The port half of a drone's V-tail plugs onto a stub at the fuselage. Design the fixed panel; 300 a year, and spares must fit.

Datum: the panel's root face, at the spar's axis.
- Root section: symmetrical, 165 mm chord, 19 mm thick, leading edge 89 mm ahead.
- Spar: 6 mm carbon tube, 235 mm into the panel. Incidence pin: 3 mm, 80 mm ahead, 10 mm in.
- A 3 mm nylon rib is glued to the root face. A catch 10 mm wide passes through it, hooks behind it and enters 15 mm, centred 64 mm ahead. A finger presses it from below.
- Servo lead: 38 mm ahead. Servo: 23 × 12 × 26.5 mm, 30.5 mm with its arm and 32.4 mm across its ears, under a lid of 57 × 43 mm centred 35.5 mm out and 32 mm ahead. The lid's two screws hold in glued plastic bosses, 6 mm across and 8 mm long, 12 and 59 mm out and 24 mm ahead.
- Control flap: 240 mm long, from 9 mm out, hinged 29 mm behind the spar by 3 mm pins at 27, 129 and 231 mm out.
- Area with the flap: at least 0.035 m². Air load about 10 N.

The spar takes the bending, so the panel only has to hold its shape and grip spar, servo and hinges. I mould it in 80 g/l bead foam, since the section is thin and people hold it.

It reaches 305 mm out and tapers from 165 × 19 mm to 108 × 12 mm before a rounded tip. With the flap that gives 0.04 m².

Spar, lead and servo are laid in from below, so one mould half forms their room without slides. The spar lies in a round-topped groove 6.1 mm wide, the lead in a second one, and the servo in a stepped pocket whose mouth takes the flat lid to within 1 mm of the curved skin, with 0.3 mm all round. A recess 18 mm deep from the root and 16 mm wide lets a fingertip reach the catch. The grooves and the finger's recess lean by 1 to 1.5° to leave the mould.

The servo's pocket and the boss holes reach 12 and 8 mm above the lid's seat, and the foam would grip upright walls there as it shrinks. So they lean by 1° too, widening toward the mouth. The boss holes grow from 6.1 mm at their inner end to 6.4 mm at the seat, and glue fills the gap round the bosses. Between boss hole and servo 3.1 mm of foam is left.

The finger's recess sits 2 mm ahead of the catch's middle. Centred on the catch, it would leave only 1.5 mm of foam before the lid's mouth, where beads need about 3 mm. Moved forward it leaves 3.5 mm, clears the catch by 1 mm and stays over 4 mm from the pin's hole.

The hinge holes and the pin's hole lie across the pull, so they are drilled in a jig, which also keeps spares alike.

The part in build123d (millimetres):

```python
"""Tail panel port. X runs outward, Y aft and Z up from the panel's middle plane; the brief's datum is at (67, 612, 0)."""

import math
from functools import cache
from itertools import accumulate
from build123d import *

SEAM = 0.6
GLUE = 0.1
RIB_T = 3
EDGE = 2.6
STUB_TO = 64
TAIL_ROOT, TAIL_TIP = (STUB_TO + RIB_T, 523, 165, 19), (352, 580, 108, 12)
TAIL_CAP = [(360, 583, 103, 11), (366, 589, 93, 9), (370, 598, 78, 6), (372, 610, 58, 4)]
TAIL_HINGE_Y = 641
RUDDER_FROM = 76
RUDDER_L = 240
RUDDER_HINGES = (18, 120, 222)
RUDDER_SERVO = 38
TAIL_SPAR_Y = 612
TAIL_SPAR_D = 6
TAIL_SPAR_FROM = 12
TAIL_SPAR_L = 290
TAIL_PIN_Y, TAIL_PIN_D, TAIL_PIN_FROM, TAIL_PIN_L = 532, 3, 57, 20  # sets the incidence
TAIL_LEAD_Y = 574
CATCH_Y = 548
CATCH_POCKET = (18, 16)
CATCH_POCKET_Y = CATCH_Y - 2  # leaves 3.5 of foam before the lid's mouth
ARM = 16
HORN = 21
LINK = 65
SERVO_T = 12
LID_T, LID, LID_CENTRE, LID_SCREWS = 1.6, (57, 43), (-11.5, 3.5), ((-35, 12), (12, 12))
LID_Z = -SERVO_T / 2 - LID_T
TAIL_SERVO_Z = -1
BOSS_D, BOSS_L, HINGE_D, HINGE_L, HINGE_GAP, END_GAP = 6, 8, 3, 14, 1, 1.5
CUT = Mode.SUBTRACT


def block(x0, x1, y0, y1, z0, z1):
    return Solid.make_box(x1 - x0, y1 - y0, z1 - z0, Plane((x0, y0, z0)))


def rod(d, start, way, length):
    return Solid.make_cylinder(d / 2, length, Plane(start, z_dir=way))


def tan(degrees):
    return math.tan(math.radians(degrees))


def drafted_block(x0, x1, y0, y1, z0, z1):
    """A block of that size at its top, which widens downward by 1 degree to leave the mould."""
    rings = []
    for z, grow in ((z0, (z1 - z0) * tan(1)), (z1, 0)):
        rings.append(Wire.make_polygon([(x0 - grow, y0 - grow, z), (x1 + grow, y0 - grow, z), (x1 + grow, y1 + grow, z), (x0 - grow, y1 + grow, z)]))
    return Solid.make_loft(rings, ruled=True)


def drafted_rod(d, start, length):
    """An upright rod of that diameter at its top, which widens downward likewise."""
    return Solid.make_cone(d / 2 + length * tan(1), d / 2, length, Plane(start))


def spacing(points):
    return [0, *accumulate(math.dist(a, b) for a, b in zip(points, points[1:]))]


def tail_section(s, lead, chord, thick, edge=EDGE):
    """A symmetrical NACA section with a blunt trailing edge."""
    shares = (0.006, 0.025, 0.07, 0.15, 0.3, 0.5, 0.75, 1)
    upper = [(u, 5 * (0.2969 * u ** 0.5 - 0.126 * u - 0.3516 * u ** 2 + 0.2843 * u ** 3 - 0.1036 * u ** 4)) for u in shares]
    ring = [(u, -h, -1) for u, h in upper[::-1]] + [(0, 0, 0)] + [(u, h, 1) for u, h in upper]
    points = [Vector(s, lead + u * chord, h * thick + side * edge * u * u / 2) for u, h, side in ring]
    return Wire([Edge.make_spline(points, parameters=spacing([(u, h / 9) for u, h, _ in ring])), Edge.make_line(points[-1], points[0])])


@cache
def tail_skin():
    with BuildPart() as part:
        add(Solid.make_loft([tail_section(*TAIL_ROOT), tail_section(*TAIL_TIP)], ruled=True))
        add(Solid.make_loft([tail_section(*r) for r in (TAIL_TIP, *TAIL_CAP)]))
    return part.part


RUDDER = Location((RUDDER_FROM, TAIL_HINGE_Y, 0))  # in the tail panel


def servo_ahead(rise):
    """From the hinge line to the servo's shaft."""
    return math.sqrt(LINK ** 2 - (HORN - ARM + rise) ** 2)


TAIL_SERVO = RUDDER * Location((RUDDER_SERVO, -servo_ahead(TAIL_SERVO_Z), TAIL_SERVO_Z))


def channel(d, length, depth):
    """A round-topped groove along X, open downward, with draft."""
    with BuildPart() as part:
        with BuildSketch(Plane.YZ):
            with BuildLine():
                r, foot = d / 2, d / 2 + depth * tan(1)
                ThreePointArc((r, 0), (0, r), (-r, 0))
                Polyline((-r, 0), (-foot, -depth), (foot, -depth), (r, 0))
            make_face()
        extrude(amount=length, dir=(1, 0, 0))
    return part.part


def surface_cutout(length):
    return block(-END_GAP, length + END_GAP, -HINGE_GAP, 120, -40, 40)


def hinge_holes(place, stations, way):
    """Drilled for the hinge points: place, way, diameter, depth."""
    frame = Plane(place)
    return [(tuple(frame.from_local_coords((x, 0, 0))), tuple(frame.y_dir * way), HINGE_D + GLUE, HINGE_L + 1) for x in stations]


def tail_grooves():
    """For the spar, the servo's plug, and the finger that presses the catch."""
    with BuildPart() as part:
        add(Pos(TAIL_SPAR_FROM, TAIL_SPAR_Y) * channel(TAIL_SPAR_D + GLUE, TAIL_SPAR_L + 0.5, 12))
        add(Pos(0, TAIL_LEAD_Y, TAIL_SERVO_Z) * channel(9.4, RUDDER_FROM + RUDDER_SERVO - 24, 12))
        with BuildSketch():
            with Locations((TAIL_ROOT[0], CATCH_POCKET_Y)):
                RectangleRounded(2 * CATCH_POCKET[0], CATCH_POCKET[1], 3)
        extrude(amount=-12, taper=-1.5)
    return part.part


@cache
def tail_moulding():
    with BuildPart() as pocket:
        with BuildSketch(Plane.XY.offset(-SERVO_T / 2)):
            with Locations(LID_CENTRE):
                RectangleRounded(LID[0] + SEAM, LID[1] + SEAM, 4)
        extrude(amount=-8, taper=-1.5)
        add([drafted_block(-28.5, 4, -7, 17.5, LID_Z, SERVO_T / 2 + 0.3), drafted_block(-19.5, -7, -11.5, 22.5, LID_Z, SERVO_T / 2 + 0.3),
             drafted_block(-1, 4, -11, 11, LID_Z, 0)])
        add([drafted_rod(BOSS_D + GLUE, (x, y, LID_Z), LID_T + BOSS_L) for x, y in LID_SCREWS])
    with BuildPart() as part:
        add(tail_skin())
        add([RUDDER * surface_cutout(RUDDER_L), TAIL_SERVO * pocket.part], mode=CUT)
        add(tail_grooves(), mode=CUT)
    return part.part


def tail_holes():
    return [*hinge_holes(RUDDER, RUDDER_HINGES, -1), ((TAIL_ROOT[0], TAIL_PIN_Y, 0), (1, 0, 0), TAIL_PIN_D + GLUE, TAIL_PIN_FROM + TAIL_PIN_L + 1 - TAIL_ROOT[0])]


moulding = tail_moulding()
holes = tail_holes()

with BuildPart() as part:
    add(moulding)
    add([rod(d, at, way, depth) for at, way, d, depth in holes], mode=CUT)

result = part.part
```
